- Propeller for a heavy-lift drone, turning clockwise seen from above.
- Diameter 18 inches (457 mm).
- Duty: 51 N in a steady hover, 96 N at 7,900 rpm for seconds. The motor then gives 2.6 N m, and the propeller should use all of it.
- Datum: the motor's top face, 29 mm across, on the rotor's axis. The motor's rim, 69 mm across, lies 4 mm lower. An 8 mm shaft rises 22.5 mm from the top face, threaded M8 from 8 mm up, for a washer 16 mm across and a locknut 9.2 mm high.
- Three M3 threads on a 23 mm circle are there to carry the torque; the nut must not.
- It is changed in the field with hand tools.
- Outdoors, dust and damp.
- 2,000 a year, at low cost.

Two thousand a year justify a mould, so hub and blades are one piece of glass-filled nylon. Three blades share the thrust at 32 N each. The pitch is 203 mm, estimated to take the motor's full torque at 7,900 rpm; a test run must confirm it.

The blades are 44 mm wide at most and thin from about 6 mm at the root to 1.3 at the tip. Their edges stay near 1 mm thick so that the mould fills. At full speed each blade pulls an estimated 1,500 N, which on the most stressed section, 76 mm² at 29 mm from the axis, is 20 MPa. A 2 mm blend joins it to the hub. The blades rise 1.2°, so this pull offsets the bending by thrust.

The hub is a ring about 36 mm across and 10 high that swells toward each blade. In its recess stand a 16 mm boss for the nut's washer and three screw holes, one at each blade's root. Each screw carries 2.6 / (3 x 0.0115) = 75 N.

The model, in build123d:

```python
"""Propeller CW."""

import functools
import math
from build123d import *

M3_CLEAR = 3.2
PROP_R, BLADES = 228.5, 3
PROP_PITCH = 203  # estimated to take the motor's full 2.6 N m at 7,900 rpm
HUB_D, HUB_LOBE, HUB_H, HUB_WALL, HUB_FLOOR, HUB_BOSS_D, HUB_BORE = 36, 1, 10, 3.4, 5.5, 16, 8.1  # a ring that swells by HUB_LOBE toward each blade
HUB_CROWN = [(0, 0.8), (2.5, 0.2), (5, 0), (7.5, 0.3), (10, 1.5)]  # height, and how far the ring is drawn in there
HUB_ROUND = 0.8
ROOT_BLEND = 2  # each blade pulls 1,500 N at full throttle: it thickens toward the hub and is blended into it
CONING = 1.2  # the blades rise so far that their pull cancels the bending by their thrust, at every speed
DRIVE_R, DRAFT = 11.5, 1.5  # a screw at each blade's root carries the torque, so that neither hand of rotation works on the nut
BLADE = [(10, 22, 6, 9), (20, 20, 5.8, 13), (29, 22, 5.1, 25), (42, 31, 4.4, 35), (62, 41, 3.8, 33), (86, 44, 3.3, 31), (112, 42, 2.9, 31),
         (138, 38, 2.5, 31), (164, 33, 2.1, 31), (188, 27, 1.8, 31), (210, 21, 1.5, 31), (232, 14, 1.3, 31)]
LEADING_LAND, TRAILING_LAND, CAMBER, TIP_R = 1.1, 0.8, 0.03, 10  # edges as thick as a mould fills
ON_FLOOR = (Align.CENTER, Align.CENTER, Align.MIN)


def slope(angle):
    return math.tan(math.radians(angle))


def blade_height(radius):
    return HUB_H / 2 + (radius - HUB_D / 2) * math.tan(math.radians(CONING))


def blade_line(row, s):
    """(y, z) of the mean line of a blade's section, from s = 0 at the leading edge to 1 at the trailing edge, and the upright thickness there."""
    radius, chord, thick, steepest = row
    angle = min(math.atan(PROP_PITCH / (2 * math.pi * radius)), math.radians(steepest))
    land = LEADING_LAND + (TRAILING_LAND - LEADING_LAND) * s
    swell = 2.6 * math.sqrt(s) * (1 - s)
    y, z = (0.5 - s) * chord * math.cos(angle), blade_height(radius) + (0.5 - s) * chord * math.sin(angle) - CAMBER * chord * (1 - 2 * s) ** 2
    return y, z, land + (thick - land) * swell


@functools.cache
def blade():
    """One anticlockwise blade along +X."""
    stations = (0, 0.04, 0.14, 0.3, 0.5, 0.75, 1)
    with BuildPart() as body:
        for row in BLADE:
            line = [blade_line(row, s) for s in stations]
            back, face = [(y, z + t / 2) for y, z, t in line], [(y, z - t / 2) for y, z, t in line]
            with BuildSketch(Plane.YZ.offset(row[0])):
                with BuildLine():
                    Spline(*back)
                    Line(back[-1], face[-1])
                    Spline(*face[::-1])
                    Line(face[0], back[0])
                make_face()
        loft()
        with BuildSketch():
            with Locations((PROP_R - TIP_R + 1, 0)):
                Rectangle(4 * TIP_R, 4 * TIP_R, align=(Align.MIN, Align.CENTER))
            with Locations((PROP_R - TIP_R, 0)):
                Circle(TIP_R, mode=Mode.SUBTRACT)
        extrude(amount=2 * HUB_H, both=True, mode=Mode.SUBTRACT)
    return body.part


def hub_outline(inset):
    """The hub's three-lobed plan, that far inside its edge."""
    turns = [math.radians(60 + 15 * k) for k in range(24)]
    radii = [HUB_D / 2 - inset + HUB_LOBE * math.cos(BLADES * turn) for turn in turns]
    with BuildSketch(mode=Mode.PRIVATE) as plan:
        with BuildLine():
            Spline(*[(r * math.cos(turn), r * math.sin(turn)) for r, turn in zip(radii, turns)], periodic=True)
        make_face()
    return plan.sketch


@functools.cache
def make_propeller_ccw():
    """The hub is a ring that flows out into the three blades; the nut's boss and the three drive screws stand in its one recess."""
    recess = HUB_H - HUB_FLOOR
    with BuildPart() as propeller:
        loft([Pos(0, 0, z) * hub_outline(inset) for z, inset in HUB_CROWN])
        with PolarLocations(0, BLADES):
            add(blade())
        fillet([e for e in propeller.edges(Select.NEW).filter_by(GeomType.BSPLINE) if math.hypot(e.center().X, e.center().Y) < HUB_D], ROOT_BLEND)
        loft([Pos(0, 0, HUB_FLOOR) * hub_outline(HUB_WALL + recess * slope(2 * DRAFT)), Pos(0, 0, HUB_H) * hub_outline(HUB_WALL)], mode=Mode.SUBTRACT)
        fillet(propeller.faces().filter_by(Plane.XY).sort_by(Axis.Z)[-1].edges(), HUB_ROUND)
        with Locations((0, 0, HUB_FLOOR)):
            Cone(HUB_BOSS_D / 2 + recess * slope(DRAFT), HUB_BOSS_D / 2, recess, align=ON_FLOOR)
        with Locations((0, 0, HUB_H)):
            Hole(HUB_BORE / 2)
            with PolarLocations(DRIVE_R, BLADES):
                Hole(M3_CLEAR / 2)
    return propeller.part


with BuildPart() as propeller:
    add(mirror(make_propeller_ccw(), Plane.XZ, mode=Mode.PRIVATE))

result = propeller.part
```
